Two long members carry the AGV's lifting deck, one on each side. This note is for that member; 120 a year.

Positions are along it from its middle, forwards positive. Steel end plates close off both its ends, 1,056 mm apart. Two cross members, 40 mm high and wide, meet its inner side at −70 and +40 mm and bring the lift's force. Guide posts hang below it at −385 and +305 mm. Ribs for the drip pan cross it at −320 and +255 mm. All these neighbours are stainless steel.

The height between the belly plate and the pan is at least 50 mm here. As a loaded rack rolls out over the front, the overhang bends the member by about 100 N m at the forward cross member. Expect damp air and detergent.

Bending decides the section. A 40 × 40 × 1.5 mm square tube with 3 mm outer corner radii has a section modulus of about 2,750 mm³, so 100 N m gives 36 MPa. It matches the 40 mm cross members, which butt flat against its side, and fits the 50 mm of height with room for the pan above.

Stainless 304 welds to the end plates and ribs and stands the damp without paint. The piece is sawn to 1,056 mm, square at both ends.

The end plates would seal it, and hot air would then blow through the last weld. So a 4 mm vent goes through one wall at mid-length. It faces inwards, between the two cross members: the nearer one starts 20 mm away, so the hole stays open.

The model, in build123d:

```python
"""Frame tube."""

from functools import cache
from build123d import *

DECK_Y0 = -490
DECK_Y1 = 570
FACE_T = 2
DECK_IN = (DECK_Y0 + FACE_T, DECK_Y1 - FACE_T)
TUBE = 40
TUBE_WALL = 1.5
CUT = Mode.SUBTRACT


def across(axis, at):
    return {"x": Plane.YZ.offset(at), "y": Plane.XZ.offset(-at), "z": Plane.XY.offset(at)}[axis]


def pull(sketch, axis, span, mode=Mode.ADD):
    """Extrudes a sketch along an axis, or along a plane's normal, over a span."""
    plane = axis.offset(span[0]) if isinstance(axis, Plane) else across(axis, span[0])
    way = axis.z_dir if isinstance(axis, Plane) else Vector(*(float(axis == k) for k in "xyz"))
    extrude(plane * sketch, amount=span[1] - span[0], dir=way, mode=mode)


def pads(axis, spots, size, radius, span, mode=Mode.ADD):
    with BuildSketch(mode=Mode.PRIVATE) as sketch:
        with Locations(*spots):
            RectangleRounded(*size, radius) if radius else Rectangle(*size)
    pull(sketch.sketch, axis, span, mode)


def rounds(axis, spots, d, span, mode=Mode.ADD):
    with BuildSketch(mode=Mode.PRIVATE) as sketch:
        with Locations(*spots):
            Circle(d / 2)
    pull(sketch.sketch, axis, span, mode)


def holes(axis, spots, d, span):
    rounds(axis, spots, d, span, CUT)


def box_tube(w, h, long):
    with BuildPart() as tube:
        pads("z", [(0, 0)], (w, h), 3, (-long / 2, long / 2))
        pads("z", [(0, 0)], (w - 2 * TUBE_WALL, h - 2 * TUBE_WALL), 3 - TUBE_WALL, (-long / 2, long / 2), CUT)
    return tube.part


def vented_tube(long):
    with BuildPart() as tube:
        add(box_tube(TUBE, TUBE, long))
        holes("x", [(0, 0)], 4, (0, TUBE / 2))  # vent for welding
    return tube.part


@cache
def make_frame_tube():
    return vented_tube(DECK_IN[1] - DECK_IN[0])


result = make_frame_tube()
```
